Each finger of an electric claw is closed by a short link that a sliding crosshead pulls. Design that link.

It joins two 6 mm hardened pins, 100 mm apart. One is in the crosshead, in a slot 10.4 mm high whose floor lies 11.5 mm from the pin. The other is in the finger's arm, between two plates 23.7 mm apart. While the claw works, the link swings between 16 and 52 degrees to the crosshead's path.

The crosshead pulls with 2,350 N at most, shared by two links. The joints move slowly, see rain and dust, and won't be greased by the user. Play at the pins shows up as slack in the jaws. A claw has two links, so 200 a year.

The steepest angle gives the worst pull: 2,350 / 2 / cos 52 = 1.9 kN.

Unlubricated joints call for bushes. Bought ones of 6 x 8 x 10 mm, steel with a PTFE lining, run at 1,900 / (6 x 10) = 32 MPa. They set the link's thickness at 10 mm, which leaves 0.4 mm in the crosshead's slot, and its two bores at 8 mm.

Round each bush, an eye of 16 mm diameter leaves 4 mm on either side: 80 mm² and 24 MPa. It clears the slot's floor by 3.5 mm. The bar between the eyes is 10 mm wide, at 19 MPa, and runs into them with 6 mm radii.

That is light work for 6061-T6. The outline is laser cut from 10 mm plate, and the bush seats are reamed, because their fit and spacing decide the slack in the jaws.

The model, in build123d:

```python
"""Pull link."""

import math
from build123d import *

BUSH_D = 8
PULL_L = 100
PULL_W = 16
PULL_T = 10
ADD, CUT = Mode.ADD, Mode.SUBTRACT
TOP = Plane.XY
MIDDLE = ((0, 0),)


def rod(d, z0, z1, at=MIDDLE, plane=TOP, mode=ADD):
    with Locations(*[plane.location * Pos(x, y, (z0 + z1) / 2) for x, y in at]):
        Cylinder(d / 2, abs(z1 - z0), mode=mode)


def cone(d0, z0, d1, z1, at=MIDDLE, plane=TOP, mode=ADD):
    with Locations(*[plane.location * Pos(x, y, (z0 + z1) / 2) for x, y in at]):
        Cone(*((d0 / 2, d1 / 2) if z0 < z1 else (d1 / 2, d0 / 2)), abs(z1 - z0), mode=mode)


def hole(d, mouth, floor, at=MIDDLE, plane=TOP, lead=0):
    """A hole from its mouth to its floor, with a lead-in or countersink of that depth."""
    rod(d, mouth, floor, at, plane, CUT)
    if lead:
        cone(d + 2 * lead, mouth, d, mouth + math.copysign(lead, floor - mouth), at, plane, CUT)


with BuildPart() as link:
    with BuildSketch() as plan:
        with Locations((0, 0), (PULL_L, 0)):
            Circle(PULL_W / 2)
        with Locations((PULL_L / 2, 0)):
            Rectangle(PULL_L, PULL_T)
        fillet([v for v in plan.vertices() if abs(abs(v.Y) - PULL_T / 2) < 0.01], 6)
    extrude(amount=PULL_T / 2, both=True)
    hole(BUSH_D, -PULL_T, PULL_T, [(0, 0), (PULL_L, 0)])

result = link.part
```
